- Carries one drive wheel's shaft and its gearmotor on the side of a mower's plastic tub.
- Datum: the wheel's axis, and the tub's mounting face (0, outward positive).
- Tub: a pad 72 mm wide and 76 mm high (34.5 mm below the axis, 41.5 mm above) with a 47.2 mm hole, four pilot holes for 3.9 mm screws at ±25, ±25 mm, and an O-ring, 48 mm bore and 2 mm cord, lying in the face.
- Gearmotor: 42 mm across, its face at -6, with a 24 mm spigot 1.8 mm high and four M3 on a 35 mm circle. Screw heads are 5.5 mm across.
- Bearings 15 x 24 x 5 at -4 to +1 and +21 to +26; lip seal 15 x 22 x 5 at +26 to +31.
- The wheel's inner face turns at +19, with a 43 mm hole; its hub begins at +33.5.
- Load: 8.1 N m; 40 N of weight and 66 N of push at +36.5.
- Hosed and muddy; the tub must stay dry. 200,000 a year.

Two bearings 25 mm apart hold a wheel that overhangs the outer one by 13 mm. The 77 N resultant puts 77 x 38 / 25 = 117 N on that bearing. Its seat has to stay round and in line with the other, so I choose die-cast aluminium and bore both seats and the seal's in one set-up.

The body is a 68 mm square shell, 15 mm deep, with a 3 mm outer plate. A 47 mm spigot centres it in the tub, and a flat ring round the spigot presses on the O-ring. A snout about 29 mm across carries the outer bearing and the seal through the wheel's hole.

An annular trough round the snout thins the casting and takes the M3 heads. The cast trough alone would clear them by only 0.1 mm at the snout's root, less than the radius of a cast corner, so a head might not sit flat. Each head therefore has a seat 6.3 mm across, milled from the wheel's side straight down the trough to its floor. It clears the head by 0.4 mm all round, and leaves 17.5 - 3.15 - 12 = 2.35 mm of wall round the bearing bore. Small recesses in the gearbox face hold a sealing ring round each of those screws. The four corner screws sit in wells, clear of the wheel, and see 57 N each at 8.1 N m.

The model, in CadQuery:

```python
"""Axle block, drawn along the wheel's axis: z is the distance from the mower's centre line, so the tub's mounting face (the brief's 0) lies at z = 136, and +z points outward."""

import math
import cadquery as cq

BIG = dict(d=3.9, length=13, pilot=3.0, clear=4.4, boss=8.5)  # thread-forming housing screw
PAD_X = 136
BLOCK, BLOCK_X, BLOCK_SCREW = (68, 68, 8), 151, 25
SPIGOT_D = 47
GEAR_FACE = 130
GEAR_PCD = 35
BEARING = (15, 24, 5)  # 6802
BEARING_X = (132, 157)
LIP_SEAL = (15, 22, 5)
SCREW_RING_SEAT = (5.4, 0.8)
HEAD_SEAT_D = 6.3  # milled for the gearbox screws' 5.5 mm heads
SNOUT_X = 169


def around(r, count, start=0):
    turns = [math.radians(start + 360 * k / count) for k in range(count)]
    return [(r * math.cos(a), r * math.sin(a)) for a in turns]


def slab(size, z0, z1, grow=0, draft=0):
    """An oblong block (width, length, corner) that has its size at z0 and narrows toward z1."""
    w, l, corner = size[0] + 2 * grow, size[1] + 2 * grow, size[2] + grow
    oblong = cq.Sketch().rect(w, l).vertices().fillet(corner)
    return cq.Workplane("XY", origin=(0, 0, z0)).placeSketch(oblong).extrude(z1 - z0, taper=draft)


def pegs(d, z0, z1, points=((0, 0),), draft=0):
    """Round bosses or holes that are d across at z0 and narrow toward z1."""
    return cq.Workplane("XY", origin=(0, 0, z0)).pushPoints(points).circle(d / 2).extrude(z1 - z0, taper=draft)


def spun(points):
    """A half section (r, z) revolved about z."""
    return cq.Workplane("XZ").polyline(points).close().revolve(360, (0, 0, 0), (0, 1, 0))


BLOCK_SCREWS = [(x, y) for x in (-BLOCK_SCREW, BLOCK_SCREW) for y in (-BLOCK_SCREW, BLOCK_SCREW)]
GEAR_SCREWS = around(GEAR_PCD / 2, 4, 45)
SEAL_X = BEARING_X[1] + BEARING[2]
BLOCK_WALL = 3


def block_bore():
    """Seats of the bearings and the lip seal."""
    bearing, seal, lip = BEARING[1] / 2, LIP_SEAL[1] / 2, BEARING[0] / 2 + 1
    return spun([(0, GEAR_FACE), (bearing + 0.5, GEAR_FACE), (bearing, GEAR_FACE + 0.5), (bearing, SEAL_X), (seal, SEAL_X), (seal, SEAL_X + LIP_SEAL[2]),
                 (lip, SEAL_X + LIP_SEAL[2]), (lip, SNOUT_X + 1), (0, SNOUT_X + 1)])


t, spigot, under = BLOCK_WALL, SPIGOT_D / 2, BLOCK_X - BLOCK_WALL
hub = [(0, GEAR_FACE), (spigot - 0.7, GEAR_FACE), (spigot - 0.1, GEAR_FACE + 1), (spigot, PAD_X), (spigot + 3.8, PAD_X), (spigot + 4.2, under + 1), (spigot + 4.2, BLOCK_X), (0, BLOCK_X)]
trough = [(14.65, GEAR_FACE + t), (20.5, GEAR_FACE + t), (20.7, PAD_X + t), (spigot - 0.2, PAD_X + t), (spigot + 0.2, BLOCK_X), (14.34, BLOCK_X)]

axle_block = (
    slab(BLOCK, PAD_X, BLOCK_X, draft=1.5)
    .cut(slab(BLOCK, PAD_X, under, grow=-2.6, draft=2))
    .union(spun(hub))
    .union(pegs(14.5, PAD_X, under + 1, BLOCK_SCREWS, -2))
)
rib = slab((6, 6, 0.5), PAD_X, under + 1, draft=-2).translate((spigot + 4, 0, 0))
for k in range(4):
    axle_block = axle_block.union(rib.rotate((0, 0, 0), (0, 0, 1), 45 + 90 * k))
axle_block = axle_block.cut(spun(trough)).union(pegs(2 * 14.34, BLOCK_X, SNOUT_X, draft=1))

# the seats are milled down the trough after casting, and clear its cast corners away
axle_block = axle_block.cut(pegs(HEAD_SEAT_D, GEAR_FACE + t, BLOCK_X + 1, GEAR_SCREWS))
axle_block = (
    axle_block
    .cut(pegs(8.4, PAD_X + t, BLOCK_X + 1, BLOCK_SCREWS, -2))
    .cut(pegs(BIG["clear"], PAD_X - 1, PAD_X + t, BLOCK_SCREWS))
    .cut(block_bore())
    .cut(pegs(3.3, GEAR_FACE - 1, GEAR_FACE + t + 1, GEAR_SCREWS))
    .cut(pegs(SCREW_RING_SEAT[0], GEAR_FACE, GEAR_FACE + SCREW_RING_SEAT[1], GEAR_SCREWS, 2))
)

result = axle_block
```
